A motor's stator core is 90 mm long and built from identical sheets. Design the sheet. Datum: the motor's axis, y up.

- Housing: aluminium, bore 135 JS7, fitted at 180 °C; it must still grip at 100 °C.
- Rotor: 78.8 across, eight poles, 2,000 rpm, about 0.9 T in the gap.
- Twelve coils, one round each tooth, 88 turns of 0.8 wire, laid by a needle 2.2 thick.
- A locating screw's dog, 3.5 across, reaches in to radius 66 at the top.
- The stack is welded along its outside, and the beads must stay below the surface.
- Peak torque 36 N m.
- 180 sheets a motor, 1,080,000 a year.

Flux alternates at 133 Hz, for which 0.5 mm M400-50A is thin enough. At a million sheets a year, one stroke of a compound die cuts bore, slots and outline together, so they stay true to each other.

The outside is 135.2, held within 0.055 each way: enough to grip when hot, and loose at 180 °C. The bore of 80 leaves 0.6 to the rotor. Teeth are 11 wide. Each gathers flux over about 18 mm of bore, so without current it sees about 0.9 x 18 / 11 = 1.5 T. The slots run from 42.5 to 60.5 from the axis and leave over 6 mm of ring behind most of their width. Their 3 mm mouths pass the needle.

Six round weld notches sit behind teeth, where iron is plentiful. The dog's notch, 3.6 wide, lies at the top.

CAD program (build123d, mm):

```python
"""Stator lamination."""

from math import cos, radians, sin
from build123d import *

STATOR_D = 135
TEETH = 12
SHEET_T = 0.5
STATOR_BORE = 80
SHRINK = 0.2  # the housing goes on at 180 C; at 100 C under load it still grips by 0.09, and by 0.01 at the worst limits
TOOTH_W, SLOT_TOP, SLOT_FLOOR, SLOT_MOUTH, SLOT_R = 11, 42.5, 60.5, 3, 1
HALF_PITCH = 180 / TEETH
WELD_NOTCHES, WELD_NOTCH_D = 6, 4
LOCK_DOG = (3.5, 2.5)
LOCK_DEPTH = 1.5


def polar(radius, angle):
    return radius * cos(radians(angle)), radius * sin(radians(angle))


def outline(points, plane=Plane.XY):
    """A closed sketch through (u, v) or (u, v, corner radius)."""
    with BuildSketch(plane) as sketch:
        with BuildLine():
            Polyline([p[:2] for p in points], close=True)
        make_face()
        for u, v, *radius in points:
            if radius:
                fillet(sketch.vertices().sort_by_distance((u, v, 0))[0], radius[0])
    return sketch.sketch


TOOTH_ANGLES = [HALF_PITCH + 2 * HALF_PITCH * k for k in range(TEETH)]


def flank(along, off=0.0):
    """Half a slot's width at this distance from the axis, kept off the tooth by off."""
    return (along * sin(radians(HALF_PITCH)) - TOOTH_W / 2 - off) / cos(radians(HALF_PITCH))


SLOT = [(STATOR_BORE / 2 - 2, -SLOT_MOUTH / 2), (SLOT_TOP, -SLOT_MOUTH / 2), (SLOT_TOP, -flank(SLOT_TOP), SLOT_R / 2), (SLOT_FLOOR, -flank(SLOT_FLOOR), SLOT_R),
        (SLOT_FLOOR, flank(SLOT_FLOOR), SLOT_R), (SLOT_TOP, flank(SLOT_TOP), SLOT_R / 2), (SLOT_TOP, SLOT_MOUTH / 2), (STATOR_BORE / 2 - 2, SLOT_MOUTH / 2)]
NOTCHES = [polar(STATOR_D / 2 + 0.5, a) for a in TOOTH_ANGLES[:: TEETH // WELD_NOTCHES]]

with BuildPart() as sheet:
    with BuildSketch():
        Circle((STATOR_D + SHRINK) / 2)
        Circle(STATOR_BORE / 2, mode=Mode.SUBTRACT)
        with PolarLocations(0, TEETH):
            add(outline(SLOT), mode=Mode.SUBTRACT)
        with Locations(NOTCHES):  # the stack is welded along these
            Circle(WELD_NOTCH_D / 2, mode=Mode.SUBTRACT)
        with Locations((0, STATOR_D / 2)):  # for the lock screw
            RectangleRounded(LOCK_DOG[0] + 0.1, 2 * LOCK_DEPTH, 0.3, mode=Mode.SUBTRACT)
    extrude(amount=SHEET_T)

result = sheet.part
```
